In a robot's hip and ankle drives, a nut on a screw pushes this part through two plain bushes, and a ball socket on its end pushes the joint. One type should serve both drives, 160 a year.

- Datum: the end face that the socket sits against. The ball's centre is 11 mm beyond it.
- The socket has an M5 thread, 6 mm deep, which opens into the ball's hollow. The part must not touch the ball.
- The nut's block grips the part 113 mm from the datum, over 8 mm, and must not slip.
- Bushes: 7.94 mm bore, 6.35 long, PTFE-lined.
- Ankle, leg straight: bush middles at 74.6 and 173.6 mm. The part moves 23.7 mm toward the socket's end and 46.4 mm back.
- Hip: bush middles at 56.8 and 165.8 mm. Travel is 19.1 mm toward the socket's end and 39.3 mm back.
- Load: 520 N, up to 34° off the axis. It bends the part most in the ankle, at 26° off the axis and 9 mm back from the straight leg's place.
- It must stay in both bushes throughout.

Bending governs the choice of metal. At 26°, 520 N give 228 N of side load. With the ankle's part 9 mm back, the ball is 73 mm from the bush's edge: 16.7 N m, or about 350 MPa in a 7.89 mm rod. Ordinary aluminium would yield, so it is 42CrMo4 steel.

The rod is turned, then ground to run in the bushes with 0.05 mm of play, and nickel-plated against rust.

The ankle also sets the length. At the end of travel, the far bush ends 200.5 mm from the datum, so the rod is 202 mm long. The hip needs less, and one length serves both.

At the socket's end is an M5 stud, 5.5 mm long. A relief at its root lets the socket pull tight against the shoulder, so that the shoulder and not the thread resists side load. A 2 mm cross hole at 113 mm takes a pin, which sets the block's place and backs up its grip.

CAD program (build123d, mm):

```python
"""Guide rod. z = 0 is the shoulder of the stud, which the ball cup is screwed tight against."""

from build123d import *

X = Vector(1, 0, 0)
Z = Vector(0, 0, 1)
HIGH = (Align.CENTER, Align.CENTER, Align.MAX)
play = 0.05
pin_d = 2
ROD_BUSH = (7.94, 9.53, 6.35)  # 5/16 x 3/8 x 1/4 inch
rod_d = ROD_BUSH[0]
rod_stud = 5
rod_thread = 5.5
long_rod = 202
long_rod_pin = 113


def frame(origin, z_dir=Z, x_dir=None):
    return Location(Plane(origin, x_dir=x_dir, z_dir=z_dir))


def holes(mouths, out, d, depth, mouth_d=0):
    """Holes from mouths on a face that looks toward out; mouth_d is that of a 90 degree countersink or lead-in."""
    with Locations(*[frame(p, out) for p in mouths]):
        Cylinder(d / 2, depth, align=HIGH, mode=Mode.SUBTRACT)
        if mouth_d:
            Cone(d / 2, mouth_d / 2, (mouth_d - d) / 2, align=HIGH, mode=Mode.SUBTRACT)


def half_section(*points):
    """The sketch of a turned piece, from (radius, z) corners."""
    with BuildSketch(Plane.XZ) as sketch:
        Polygon(*points, align=None)
    return sketch.sketch


rod_r = (rod_d - play) / 2
stud_relief_d, stud_relief = 3.9, 1.3

r, stud, neck = rod_r, rod_stud / 2, stud_relief_d / 2
with BuildPart() as part:
    revolve(half_section((0, -rod_thread), (stud - 0.6, -rod_thread), (stud, 0.6 - rod_thread), (stud, -stud_relief - 0.3), (neck, -stud_relief), (neck, 0),
                         (r, 0), (r, long_rod - 0.5), (r - 0.5, long_rod), (0, long_rod)), Axis.Z)
    holes([(r, 0, long_rod_pin)], X, pin_d, rod_d)

result = part.part
```
